Water for wet grinding enters through the top of the machine's dust shroud. Design the connection in the shroud.
- The shroud's top is level 3 mm mild steel sheet with a 28 mm hole.
- A brass hose elbow with an R1/2 male thread, 15 mm long, screws in from above. Its body is 22 mm square.
- Directly below the sheet a chute catches the water, so nothing may hang into it.
- The water comes from a tank on the machine, at about 0.05 bar.
- Someone will pull at the hose and retighten the elbow on site.
- One per machine, 150 a year.

Three millimetres of sheet hold less than two turns of a G1/2 thread, so the shroud gets a threaded socket. It is turned from mild steel bar, the same metal as the sheet, and welded on from above.

A 27.6 mm spigot, 3 mm long, drops into the 28 mm hole. It centres the socket for welding and ends flush with the sheet's underside, clear of the chute. The 31 mm body rests on the sheet and leaves a corner all round for the weld.

The body is 18 mm high, so the elbow's 15 mm thread never reaches the sheet. G1/2 is tapped right through, which leaves 5 mm of wall to take the spanner's torque. The bare thread can rust, so the elbow goes in with sealant.

CAD program (CadQuery, mm):

```python
"""Water inlet."""

import cadquery as cq

G_HALF = 20.955
SOCKET_D = 32
SOCKET_SPIGOT = 27.6
SOCKET_L = 18
SPIGOT_L = 3
LEAD = 0.5

socket = (
    cq.Workplane("XY")
    .circle((SOCKET_D - 1) / 2)
    .extrude(SOCKET_L)
    .faces("<Z")
    .edges()
    .chamfer(LEAD)
    .faces("<Z")
    .workplane()
    .circle(SOCKET_SPIGOT / 2)
    .extrude(SPIGOT_L)
    .faces("<Z")
    .workplane()
    .hole(G_HALF)
    .faces("<Z or >Z")
    .edges()
    .chamfer(LEAD)
)

result = socket
```
